A small caster needs the part that swivels and holds its wheel. Origin: swivel axis, top of the fixed plate; z is up.

- Runs under eighteen 3 mm balls on a 9 mm radius, centres at z −3.3.
- Pivot: 6 mm pin with a 9.5 mm head, whose upper face is at z −5.3.
- The plate's centre reaches down to z −3.4. Its screw heads also reach z −3.4, from 15.7 mm off the axis outward.
- Axle: 4 mm rivet that clamps over 19 mm, 13.5 mm behind the swivel, at z −20.
- Wheel: 25 mm in diameter, hub 16.4 mm long.
- Loads: 7 N upward at the wheel, 3.5 N sideways at the floor, z −32.5.
- Turns endlessly; indoor use; 20,000 a year.

Ball race, pivot and two legs can all come from one piece of 1 mm sheet, so I press it in DC01, which draws well, and zinc plate it. The shape is a cup with a keyhole plan: 26.8 mm round over the race, then narrowing to 19 mm, which is the rivet's grip. That leaves 17 mm between the legs for the hub.

The race is a groove of 1.7 mm radius, slightly wider than the balls, restruck after drawing. The top lies at z −4.1, so it passes 0.7 mm under the screw heads. The pivot hole is 6.4 mm.

The sides are trimmed to a low skirt in front and two legs behind, each ending in an eye of 4.4 mm radius. If one leg took the whole side load, 3.5 × 28.4 = 99 N mm on a width of 8.8 mm would give 68 MPa, about half the steel's yield.

The model, in CadQuery:

```python
"""Caster fork."""

import math
import cadquery as cq

BOX_W = 23
WHEEL_D = 66
CASTER_T = 1
RACE_R = 9
RACE_FLANK = 30
GROOVE_R = 1.7
FORM_R = 1
BALL_D = 3
BALL_Z = -3.3
FORK_TOP, FORK_D, FORK_W, FORK_NECK_R, SKIRT_Z, SKIRT_END, FORK_BACK, LEG_R = -4.1, 26.8, 19, 2.5, -7.6, -3, 12.5, 4.4
TRAIL = 13.5
AXLE_HOLE = 4.2
KINGPIN_D = 6
KINGPIN_PLAY = 0.4
ROLLER_D = 25
STANDOFF_L = 12
AXLE_Z = WHEEL_D / 2
DECK_Z = AXLE_Z + BOX_W / 2
CASTER_Z = DECK_Z - STANDOFF_L
ROLLER_Z = ROLLER_D / 2 - CASTER_Z


def tan(degrees):
    return math.tan(math.radians(degrees))


def half_section(*corners):
    """A sketch for the XZ plane, to be revolved about z, from corners (r, z) or (r, z, fillet radius)."""
    points = [corner[:2] for corner in corners]
    outline = cq.Sketch().polygon([*points, points[0]])
    for r, z, radius in (corner for corner in corners if len(corner) == 3):
        outline = outline.reset().vertices(cq.selectors.NearestToPointSelector((r, z, 0))).fillet(radius)
    return outline.reset()


def race_corner(way):
    """Where the flanks of a race meet, on the sheet's middle plane: above the balls (way 1) or below them (-1)."""
    middle_r = GROOVE_R + CASTER_T / 2
    return RACE_R, BALL_Z + way * (BALL_D / 2 + CASTER_T / 2 + middle_r * (1 / math.cos(math.radians(RACE_FLANK)) - 1)), middle_r


def sheet_face(middle, way):
    """The upper (way 1) or lower (-1) face of a pressed sheet, from the corners (r, z, radius) of its middle plane."""
    slopes = [0, *(math.atan2(b[1] - a[1], b[0] - a[0]) for a, b in zip(middle, middle[1:])), 0]
    face = []
    for (r, z, *radius), before, after in zip(middle, slopes, slopes[1:]):
        mean, turn = (before + after) / 2, after - before
        reach = way * CASTER_T / 2 / math.cos(turn / 2)
        face.append((r - reach * math.sin(mean), z + reach * math.cos(mean), *[v - math.copysign(CASTER_T / 2, way * turn) for v in radius]))
    return face


def fork_middle():
    bottom, bend, z = race_corner(-1), FORM_R + CASTER_T / 2, FORK_TOP - CASTER_T / 2
    run = (z - bottom[1]) / tan(RACE_FLANK)
    return [(0, z), (RACE_R - run, z, bend), bottom, (RACE_R + run, z, bend), (FORK_D / 2 - FORM_R - CASTER_T - 0.05, z)]


def fork_cup(inset):
    """The solid that the fork's outer face (inset 0) or inner face (inset CASTER_T) wraps, before it is trimmed."""
    race = sheet_face(fork_middle(), -1 if inset else 1)
    length = 2 * TRAIL + inset
    plan = (
        cq.Sketch()
        .circle(FORK_D / 2 - inset)
        .push([(length / 2, 0)])
        .rect(length, FORK_W - 2 * inset)
        .reset()
        .clean()
        .vertices("<X")
        .fillet(FORK_NECK_R + inset)
        .reset()
    )
    groove = (
        cq.Workplane("XZ")
        .placeSketch(half_section(*race, (race[-1][0], 0), (0, 0)))
        .revolve(360, (0, 0, 0), (0, 1, 0))
    )
    return (
        cq.Workplane("XY", origin=(0, 0, FORK_TOP - inset))
        .placeSketch(plan)
        .extrude(-CASTER_Z)
        .faces(">Z")
        .edges("not >X")
        .fillet(FORM_R + CASTER_T - inset)
        .cut(groove)
    )


def fork_side():
    """The fork seen from the side: a low skirt in front, two legs behind."""
    skirt, back = (SKIRT_END, SKIRT_Z), (FORK_BACK, FORK_TOP + CASTER_T)
    ends = []
    for (x, z), way in ((skirt, 1), (back, -1)):
        dx, dz = x - TRAIL, z - ROLLER_Z
        angle = math.atan2(dz, dx) + way * math.acos(LEG_R / math.hypot(dx, dz))
        ends.append((TRAIL + LEG_R * math.cos(angle), ROLLER_Z + LEG_R * math.sin(angle)))
    return (
        cq.Workplane("XZ", origin=(0, FORK_D, 0))
        .polyline([ends[1], back, (-FORK_D, back[1]), (-FORK_D, SKIRT_Z), skirt, ends[0]])
        .threePointArc((TRAIL, ROLLER_Z - LEG_R), ends[1])
        .close()
        .extrude(2 * FORK_D)
        .edges(cq.selectors.NearestToPointSelector((SKIRT_END, 0, SKIRT_Z)))
        .fillet(2 * LEG_R)
    )


kingpin_hole = cq.Workplane("XY").circle((KINGPIN_D + KINGPIN_PLAY) / 2).extrude(-CASTER_Z)
axle_hole = cq.Workplane("XZ").center(TRAIL, ROLLER_Z).circle(AXLE_HOLE / 2).extrude(FORK_D / 2, both=True)

result = (
    fork_cup(0)
    .cut(fork_cup(CASTER_T))
    .intersect(fork_side())
    .cut(kingpin_hole)
    .cut(axle_hole)
)
```
